In a telescopic camera mast, a lead-screw nut lifts the innermost tube through this piece. With x and y from the column's axis, the nut stands at x 48: its body is 22 across and passes up through the piece, and its flange bears from below, with two M4 screws at y ±15. The piece hangs under the tube on four M5 screws at x ±71, y ±36. It travels inside the next tube, whose bore is 164 × 94 with screw bosses in the corners. A motor 56 across stands on the axis, and a fixed plate reaching x −66 and y ±37 must pass through as the mast rises. The lifting force is 440 N, 600 N at the peak. Twelve a year; the inside of the mast is dry and greased.

The nut pushes up on one side, while the middle and the far side must stay open. That makes a flat frame with a solid bridge at the nut. It is laser-cut from 8 mm 6061-T6, then drilled and tapped.

The bridge spans the two near screws, 72 apart. Beside the nut's 22.4 mm hole, 27.6 mm of width remains, and 600 N in the middle gives about 37 MPa. The flange bears from below, so the M4 screws only hold the nut in place; 8 mm gives them two diameters of thread.

The opening begins at x 30, 2 mm from the motor. It is 76 wide, which leaves 1 mm on each side of the fixed plate, and runs to x −70. Outside, the frame is 160 × 90 with cut corners. It stays 2 mm off the tube's walls and clear of the bosses, so it never acts as a slide.

CAD program (CadQuery, mm):

```python
"""Nut carrier."""

import cadquery as cq


def four(x, y):
    return [(x, y), (-x, y), (-x, -y), (x, -y)]


CLEAR = {3: 3.4, 4: 4.5, 5: 5.5, 6: 6.6, 8: 9}
SIDES = (1, -1)
TUBES = [(186, 116), (170, 100), (154, 84)]
TUBE_WALL = 3
PORT_IN = 6
NUT_CARRIER_T = 8
GUIDE_OPENING = {1: [(76, 28), (62, 44)], 2: [(70, 24), (59, 38)]}
GEAR_MODULE = 1.5
GEAR_TEETH = 32
SCREW_X = GEAR_MODULE * GEAR_TEETH
LEAD_NUT = (22, 30, 38, 10)
NUT_PCD = 30


def ports(stage):
    return four(TUBES[stage][0] / 2 - PORT_IN, TUBES[stage][1] / 2 - PORT_IN)


def slider(stage, play, thickness):
    """What slides in the tube round this stage, clear of its screw ports."""
    x, y = (v - 2 * (TUBE_WALL + play) for v in TUBES[stage - 1])
    cut = 14.2 - 2 * play
    return (
        cq.Workplane("XY")
        .rect(x, y)
        .extrude(thickness)
        .edges("|Z")
        .chamfer(cut)
        .edges("|Z")
        .fillet(2)
    )


def nut_screws(x):
    return [(x, s * NUT_PCD / 2) for s in SIDES]


def make_nut_carrier():
    (x, y), (cx, cy) = GUIDE_OPENING[2]
    opening = (
        cq.Workplane("XY")
        .polyline([(30, cy), (-cx, cy), (-x, y), (-x, -y), (-cx, -cy), (30, -cy)])
        .close()
        .extrude(NUT_CARRIER_T)
        .edges("|Z")
        .fillet(5)
    )
    return (
        slider(2, 2, NUT_CARRIER_T)
        .cut(opening)
        .faces(">Z")
        .workplane(origin=(0, 0, 0))
        .pushPoints(ports(2))
        .hole(CLEAR[5])
        .pushPoints([(SCREW_X, 0)])
        .hole(LEAD_NUT[0] + 0.4)
        .pushPoints(nut_screws(SCREW_X))
        .hole(4)
    )


result = make_nut_carrier()
```
